- Holds a reel's top disc down on a roll of any width from 100 to 128 mm, and comes off by hand at each roll change.
- Stem: plastic, 45 diameter, vertical.
- Disc: acrylic, 5 thick, up to 350 diameter and 0.6 kg, under this part. It has 5 mm holes on a 58 circle, three at 120°; M4 screws come up through it by 7 mm.
- Hand screw: knurled, M5 x 16, presses on the stem. No tool may be needed.
- The core under the disc has a 76.2 bore.
- Load: the disc's weight and light pushes from the web's edge.
- Used about hourly; 120 a year.

It has to slide freely, yet keep a 350 disc level. A bore of 45.4 on the 45 stem, 20 long, does both: it is loose by 0.2 a side and long enough not to rock much.

The outside is 70. That leaves a wall of 12.3, so the M4 threads on the 58 circle have about 4 of metal on each side. They are blind, 9 deep, for the screws' 7.

One M5 thumb screw, 12 above the disc, locks the collar. It is 16 long, so it passes the wall and reaches the stem with its knurl still outside. Half a turn frees it. It lies midway between two of the disc's screws.

The part is turned and bored from 6061 and faced square on the disc's side. Then it is drilled, tapped and tumbled. The top edge has a 3 mm chamfer for the hand.

The part in CadQuery (millimetres):

```python
"""Reel collar. Carries the top disc; half a turn of the thumb screw frees it."""

import math
import cadquery as cq

PITCH = {3: 0.5, 4: 0.7, 5: 0.8, 6: 1, 8: 1.25, 9.73: 0.907, 10: 1.5, 12: 1.75, 14: 1.5, 16: 2}  # 9.73 is G1/8, M14 is fine


def ring(d, count, start=0):
    return [polar(d / 2, start + 360 * k / count) for k in range(count)]


def polar(r, angle):
    return r * math.cos(math.radians(angle)), r * math.sin(math.radians(angle))


STEM_D = 45
CLAMP_D = 70
CLAMP_H = 20
CLAMP_BORE = STEM_D + 0.4
CLAMP_BOLTS = ring(58, 3, 60)
THUMB_Z = 12


def tapped(points, d, depth):
    """A blind thread, with the tap drill three pitches deeper."""
    thread = cq.Workplane("XY").pushPoints(points).circle(d / 2).extrude(depth)
    drill = (
        cq.Workplane("XY")
        .pushPoints(points)
        .circle(round(d - PITCH[d], 1) / 2)
        .extrude(depth + 3 * PITCH[d])
    )
    return thread.union(drill)


def turned(*steps):
    """Half section of a round piece, as (diameter, z)."""
    return cq.Workplane("XZ").polyline([(d / 2, z) for d, z in steps]).close()


collar = turned(
    (CLAMP_BORE + 1, 0),
    (CLAMP_D - 1, 0),
    (CLAMP_D, 0.5),
    (CLAMP_D, CLAMP_H - 3),
    (CLAMP_D - 6, CLAMP_H),
    (CLAMP_BORE, CLAMP_H),
    (CLAMP_BORE, 0.5),
).revolve(360, (0, 0), (0, 1))
collar = collar.cut(tapped(CLAMP_BOLTS, 4, 9))
collar = collar.cut(cq.Workplane("YZ").center(0, THUMB_Z).circle(5 / 2).extrude(CLAMP_D))

result = collar
```
